This is the end washer that keeps a driven wheel on its shaft, outdoors and in the wet.

Taking the hub's outer face as datum: the hub's boss is 36 across with a 15 mm bore, and its keyway reaches 9.8 from the centre, 5 wide. The shaft ends 1 below the face and has an M6 thread, 16 deep. An M6 x 16 cap screw, head 10 across, pulls the washer against the hub and so clamps hub, spacers and bearing rings in one stack.

Side forces at the tyre try to open that stack with up to 1.4 kN, so count on a clamp force of 4 kN. We need ten a year.

The washer has to bridge a 15 mm bore and the keyway beside it. A stock large M6 washer, 18 x 1.6, ends at a radius of 9, short of the keyway's 9.8, and is far too thin for the span. So it is turned from stainless 303 bar, which needs no coating in the wet.

At 25 across it closes the keyway with over 2 mm to spare and stays within the 36 mm boss.

Thickness follows from the clamp force. The screw head presses at a mean radius of 4.2 and the hub answers at 10, which bends each half of the ring with 4000 x 5.8 / 6.28 = 3.7 N m. A section 9.2 wide and 4 thick takes that at about 150 MPa. The screw still has 11 mm of thread in the shaft.

The hole is 6.6, and the outer edge has a 1 mm chamfer for the hand.

CAD program (build123d, mm):

```python
"""Wheel washer. Bridges the hub's bore, so that the end screw clamps hub, spacers and inner rings."""

from build123d import *

CLEAR = {3: 3.4, 4: 4.5, 5: 5.5, 6: 6.6, 8: 9}  # ISO 273 clearance holes
END_WASHER_D = 25
END_WASHER_T = 4
EDGE = 0.5  # half the outer edge's chamfer
LOW = (Align.CENTER, Align.CENTER, Align.MIN)

with BuildPart() as washer:
    Cylinder(END_WASHER_D / 2, END_WASHER_T, align=LOW)
    chamfer(washer.edges().sort_by(Axis.Z)[-1], 2 * EDGE)
    Hole(CLEAR[6] / 2)

result = washer.part
```
